A foam float at the tail of a paddy robot has to be carried from two upright legs. Datum: the legs' rear faces, midway between them, at the height of the float's flat top. The legs have M3 threads 16.5 mm to each side and 13 mm up. The float's top starts 4 mm behind the legs. It covers from 5.5 mm outboard to 34.5 mm inboard, widens outboard from 56 mm back, and ends 118 mm back. If the tail sinks, mud and water can push one float up with 25 N, centred 69 mm behind the legs. It is often under water. Make 10 a year.

The load is a lever: 25 N at 69 mm gives 1.7 N m at the legs. An angle of 2.28 mm 5052-H32 sheet, 47.8 mm wide at the bend, has a section modulus of 41 mm³ there, so it sees 42 MPa.

The upright is 20 mm high and takes one screw into each leg. The horizontal part begins at full width to reach both screws, then tapers after 14 mm to a strip 32 mm wide. The strip stays over the narrow part of the float, and runs 98 mm back, well past the load's centre. That leaves a long area for glue, because foam holds no screws.

It is cut by laser and bent once. The free corners get 2 mm radii, and anodising protects it under water.

The part in CadQuery (millimetres):

```python
"""Rear float plate left."""

import math
import cadquery as cq

M3 = 3.4
HEAVY = 2.28
BAR = 9.525
HOOP_X = (60, 93)
LEGS_X = sum(HOOP_X) / 2
OUTER_FACE = HOOP_X[1] + BAR / 2
FLOAT_PLATE_H = 20
FLOAT_SCREW_H = 13
TAIL_PLATE_L, TAIL_PLATE_X, TAIL_PLATE_ROOT = 98, (50, 82), 14


def bend(t, length):
    """A right-angle bend of inside radius t that runs along -y; its centre is the origin."""
    c = math.sqrt(0.5)
    return (
        cq.Workplane("XZ")
        .moveTo(-2 * t, 0)
        .threePointArc((-2 * t * c, -2 * t * c), (0, -2 * t))
        .lineTo(0, -t)
        .threePointArc((-t * c, -t * c), (-t, 0))
        .close()
        .extrude(length)
    )


def float_plate(outline, y0, y1):
    """An angle that lies on a float and reaches along x; its upright is screwed to a pair of legs."""
    t, half = HEAVY, (HOOP_X[1] - HOOP_X[0]) / 2
    face = (
        cq.Workplane("XY")
        .polyline([(2 * t, y0), *outline, (2 * t, y1)])
        .close()
        .extrude(t)
        .edges("|Z")
        .filter(lambda e: e.Center().x > 2 * t + 1)
        .fillet(2)
    )
    upright = (
        cq.Workplane("XY")
        .box(t, y1 - y0, FLOAT_PLATE_H - 2 * t, centered=False)
        .translate((0, y0, 2 * t))
        .edges("|X and >Z")
        .fillet(2)
    )
    screws = (
        cq.Workplane("YZ")
        .pushPoints([(half, FLOAT_SCREW_H), (-half, FLOAT_SCREW_H)])
        .circle(M3 / 2)
        .extrude(t)
    )
    return face.union(bend(t, y1 - y0).translate((2 * t, y1, 2 * t))).union(upright.cut(screws))


outer, (inner, edge) = LEGS_X - OUTER_FACE, (LEGS_X - x for x in TAIL_PLATE_X)
result = float_plate(
    [
        (TAIL_PLATE_ROOT, outer),
        (TAIL_PLATE_ROOT + edge - outer, edge),
        (TAIL_PLATE_L, edge),
        (TAIL_PLATE_L, inner),
    ],
    outer,
    inner,
)
```
